Design the seat that joins a castor's slewing ring to the frame of a 5 t cart. It fits between beam webs 610 mm apart and cross-beam faces 400 mm apart, with the swivel axis in the middle of both; the ring's inner race, 170 mm bore and 238 mm outside, bolts up from below with twelve M12 screws on a 200 mm circle, the first at 15°, which reach 16 mm past its top face, while the 310 mm outer race turns 8 mm below that face. The deck is 124 mm above the ring, wash water can collect on top, and the castor brings 33.2 kN and a 7.3 kN m moment from any direction; we need 80 a year.

The moment can point any way, so the plate is welded on all four edges. A simple strip across the 610 mm span, weakened by the centre hole, gives a cautious figure: (16.6 kN × 241 mm + 3.65 kN m) / 24,600 mm³ = about 310 MPa. The other two edges relieve it, but S235 would leave no margin. I use S355, 25 mm thick.

The 610 x 400 mm blank is laser-cut with a 150 mm centre hole. After welding, a 238.2 mm spot face, 2 mm deep, is milled in the underside. It centres the inner race on a flat face and still leaves 6 mm over the turning outer race.

The twelve M12 threads are also cut after welding and have 23 mm of plate for the 16 mm screw ends. Four 8 mm drains at ±150 mm lie outside the ring.

The model, in build123d:

```python
"""Castor seat. A spot face in its underside centres the slewing ring."""

import math
from build123d import *

DECK_W = 2000
OVERHANG = 15
SKIRT_T = 5
SKIRT_X = DECK_W / 2 - OVERHANG
SUPPORT_PITCH = 2530
SIDES = (1, -1)
CASTOR_X = 600
CASTOR_Y = -2300
BEAM_W = 75
OUTER_X = SKIRT_X - SKIRT_T - BEAM_W
INNER_X = 2 * CASTOR_X - OUTER_X
BAY = OUTER_X - INNER_X
CROSS_W = 60
SEAT_T, SEAT_HOLE, SEAT_DRAINS, DRAIN_D = 25, 150, 300, 8
SEAT_L = 2 * (CASTOR_Y + SUPPORT_PITCH - CROSS_W / 2)  # fills the gap between the cross beams; the one nearer the cart's end lies under a load support, SUPPORT_PITCH from the cart's middle
SLEW_RACE = 240
INNER_PCD = 200
INNER_RING_D = SLEW_RACE - 2
PILOT_T = 2
PILOT_PLAY = 0.2
UP = (Align.CENTER, Align.CENTER, Align.MIN)


def ring_of(pcd, count, start=0):
    return [(pcd / 2 * math.cos(a), pcd / 2 * math.sin(a)) for a in (math.radians(start + 360 * k / count) for k in range(count))]


def square_of(side):
    return [(x * side / 2, y * side / 2) for x in SIDES for y in SIDES]


def circles(plane, places, d):
    with BuildSketch(plane) as holes:
        with Locations(*places):
            Circle(d / 2)
    return holes.sketch


SEAT_BOLTS = ring_of(INNER_PCD, 12, 15)

with BuildPart() as seat:
    with BuildSketch():
        Rectangle(BAY, SEAT_L)
        Circle(SEAT_HOLE / 2, mode=Mode.SUBTRACT)
    extrude(amount=SEAT_T)
    Cylinder((INNER_RING_D + PILOT_PLAY) / 2, PILOT_T, align=UP, mode=Mode.SUBTRACT)
    extrude(circles(Plane.XY, SEAT_BOLTS, 12), amount=SEAT_T, mode=Mode.SUBTRACT)
    extrude(circles(Plane.XY, square_of(SEAT_DRAINS), DRAIN_D), amount=SEAT_T, mode=Mode.SUBTRACT)

result = seat.part
```
